Main body of a valve's air actuator, 600 a year, in acid fumes. Heights are from its underside.

From below: a valve body 80 mm across enters to 8 mm, sealed by an 80 x 2 O-ring; a ring 76.6 mm across reaches 15 mm and its 63.6 mm boss 22 mm; 63 mm disc springs push up at 32.8 mm with 3,400 N. A guide bush, 30 mm, fills 33 to 69 mm; its 35.6 mm collar ends at 73 mm under a 36 mm DIN 472 circlip.

Above runs a 99.6 mm piston with a 44 mm hub, at 82 mm when shut, and a skirt from 90 mm. Its O-ring works from 118 to 126 mm. A cover with a 101.8 mm spigot, 12 mm deep, closes the top at 163 mm: twelve M5 screws on 114 mm, 27 mm engaged, 6,600 N.

Six M5 x 40 screws on a 92 mm circle, 40, 90 and 140° to each side of the valve's outlet, pull it down, 9 mm into posts. Ports: G 1/8 for 7 bar air, M5 vent, M5 leak line at 10 mm, the last two facing the outlet's way. Width limit 150 mm.

Everything inside is round and shares one axis, so I turn it from PVDF rod, which stands the fumes; the mill adds holes and ports. Walls this thick would sink in a mould.

The cylinder is 100 mm in a 130 mm drum. At 7 bar the plain 15 mm wall sees 0.7 × 100 / 30 = 2.3 MPa, and there is room for the cover's threads, 29 mm deep. The top 21 mm is opened to 102 mm with a tapered lead, so the piston's O-ring passes the vent hole untouched on its way in.

The neck is 80 mm, which leaves the flange screws' heads free. It keeps 8 mm round the disc springs. The flange is 29 mm thick, so 40 mm screws with a washer above and below it reach 9 mm into the posts.

The groove for the body's O-ring is 83.1 mm across and squeezes the cord by 22 %. The vent lies between two cover screws. All three side ports have flat spot faces, 16 or 10 mm across, for the fittings' seals.

The part in build123d (millimetres):

```python
"""Housing, with its underside at 0. Constants ending in _Z are heights above the valve's mounting face, 97 lower."""

import math
from build123d import *

FLANGE_Z = 97
AIR_Z = 198
TOP_Z = 272
RIM_Z = 101
FLOOR_Z = 183
LEAK_Z, VENT_Z = 107, 243  # ports on the outlet side
EDGE = 0.5
M5 = (5, 0.8)
AIR_THREAD = (9.728, 0.907)  # G 1/8, ISO 228
M5_CLEAR = 5.5
POST_CIRCLE, CORNER_ANGLE = 92, 40
POST_ANGLES = [side + a for side in (0, 180) for a in (CORNER_ANGLE, 90, 180 - CORNER_ANGLE)]
POSTS = [(POST_CIRCLE / 2 * math.cos(math.radians(a)), POST_CIRCLE / 2 * math.sin(math.radians(a))) for a in POST_ANGLES]
BODY_D = 80
RIM_T = 4
RETAINER_H = 14
RETAINER_STEP = 7
RETAINER_Z = RIM_Z + RIM_T
CLAMP_SPRINGS = 4
CLAMP_D = 63
CLAMP_FITTED = 2.7
CLAMP_POCKET = CLAMP_D + 1
CLAMP_Z = RETAINER_Z + RETAINER_H
CLAMP_ROOF = CLAMP_Z + CLAMP_SPRINGS * CLAMP_FITTED - FLANGE_Z
FLANGE_D, FLANGE_H, NECK_D, NECK_H, CONE_D, CONE_H, DRUM_D = 103, 29, 80, 47, 92, 10, 130
COVER_SCREWS = 12
COVER_CIRCLE = 114
COVER_T = 12
COVER_TAP = 29
CYLINDER_D, WELL_D, WELL_H = 100, 50, 8
MOUTH_D, MOUTH_H, MOUTH_LEAD = 102, 21, 3  # the piston's O-ring passes the vent untouched
PORT_TAP, PORT_L, AIR_WAY = 8, 15, 3
AIR_SPOT, M5_SPOT, SPOT_DEPTH = 16, 10, 0.8  # flat faces for the fittings' seals, ISO 1179-1 at the G 1/8
COVER_Z = TOP_Z - COVER_T
HOUSING_H = COVER_Z - FLANGE_Z
SOCKET_D, SOCKET_H = BODY_D + 0.4, RETAINER_Z + RETAINER_STEP + 1 - FLANGE_Z  # body and retainer slide in it, clear of its roof
COVER_HOLES = [(p.position.X, p.position.Y) for p in PolarLocations(COVER_CIRCLE / 2, COVER_SCREWS, 180 / COVER_SCREWS)]
RIM_GROOVE = (83.1, 2.7)
RIM_GROOVE_AT = 2
BUSH_D = 30
BUSH_COLLAR_H = 4
CLIP_BORE = 36
CLIP_GROOVE = (38, 1.6)
CLIP_SINK = 5
CLIP_Z = FLOOR_Z - WELL_H - CLIP_SINK


def steps(start, *rows):
    """Half the section of a stepped round, from height start up through rows of (diameter, length)."""
    for d, length in rows:
        with Locations((0, start)):
            Rectangle(d / 2, length, align=Align.MIN)
        start += length


def rims(builder, *places):
    """The circular edges at each (diameter, height)."""
    circles = builder.edges().filter_by(GeomType.CIRCLE)
    return [e for e in circles for d, z in places if abs(e.radius - d / 2) + (e.arc_center - Vector(0, 0, z)).length < 1e-3]


def tap_drill(thread):
    return round(thread[0] - thread[1], 1)


def drill_depth(thread, tapped):
    return tapped + 2.5 * thread[1]


def tapped_hole(thread, depth):
    """A blind thread with its tap drill's run-on, into the face at the current locations."""
    for d, length in ((thread[0], depth), (tap_drill(thread), drill_depth(thread, depth))):
        Cylinder(d / 2, length, align=(Align.CENTER, Align.CENTER, Align.MAX), mode=Mode.SUBTRACT)


def side_ports():
    """Air port, vent and leak port of the housing: spot face and its diameter, thread, and bore of the passage."""
    def spot(d, z, way):
        return Plane(Vector(way) * (d / 2 - SPOT_DEPTH) + (0, 0, z - FLANGE_Z), z_dir=way)

    return [(spot(DRUM_D, AIR_Z, (0, -1, 0)), AIR_SPOT, AIR_THREAD, AIR_WAY),
            (spot(DRUM_D, VENT_Z, (1, 0, 0)), M5_SPOT, M5, tap_drill(M5)),
            (spot(FLANGE_D, LEAK_Z, (1, 0, 0)), M5_SPOT, M5, tap_drill(M5))]


cone_z, mouth_z = FLANGE_H + NECK_H, HOUSING_H - MOUTH_H
with BuildPart() as housing:
    with BuildSketch(Plane.XZ):
        steps(0, (FLANGE_D, FLANGE_H), (NECK_D, NECK_H))
        Polygon((0, cone_z), (CONE_D / 2, cone_z), (DRUM_D / 2, cone_z + CONE_H), (DRUM_D / 2, HOUSING_H), (0, HOUSING_H), align=None)
    revolve()
    with BuildSketch(Plane.XZ):  # seats for body, disc springs and bush, and the cylinder
        steps(0, (SOCKET_D, SOCKET_H), (CLAMP_POCKET, CLAMP_ROOF - SOCKET_H))
        steps(0, (BUSH_D, CLIP_Z - BUSH_COLLAR_H - FLANGE_Z), (CLIP_BORE, BUSH_COLLAR_H + CLIP_SINK),
              (WELL_D, WELL_H), (CYLINDER_D, COVER_Z - FLOOR_Z))
        Polygon((0, mouth_z), (CYLINDER_D / 2, mouth_z - MOUTH_LEAD), (MOUTH_D / 2, mouth_z), align=None)
        steps(mouth_z, (MOUTH_D, MOUTH_H))
        steps(RIM_GROOVE_AT, RIM_GROOVE)
        steps(CLIP_Z - FLANGE_Z, CLIP_GROOVE)
    revolve(mode=Mode.SUBTRACT)
    chamfer(rims(housing, (SOCKET_D, 0)), EDGE)
    chamfer(rims(housing, (FLANGE_D, 0), (CLAMP_POCKET, SOCKET_H), (BUSH_D, CLIP_Z - BUSH_COLLAR_H - FLANGE_Z), (MOUTH_D, HOUSING_H)), 0.8)
    with BuildSketch():
        with Locations(*POSTS):
            Circle(M5_CLEAR / 2)
    extrude(amount=FLANGE_H, mode=Mode.SUBTRACT)
    with Locations((0, 0, HOUSING_H)), Locations(*COVER_HOLES):
        tapped_hole(M5, COVER_TAP)
    for face, spot_d, thread, d in side_ports():
        with BuildSketch(face):
            Circle(spot_d / 2)
        extrude(amount=2 * SPOT_DEPTH, mode=Mode.SUBTRACT)
        with Locations(face):
            tapped_hole(thread, PORT_TAP)
            Hole(d / 2, PORT_L)

result = housing.part
```
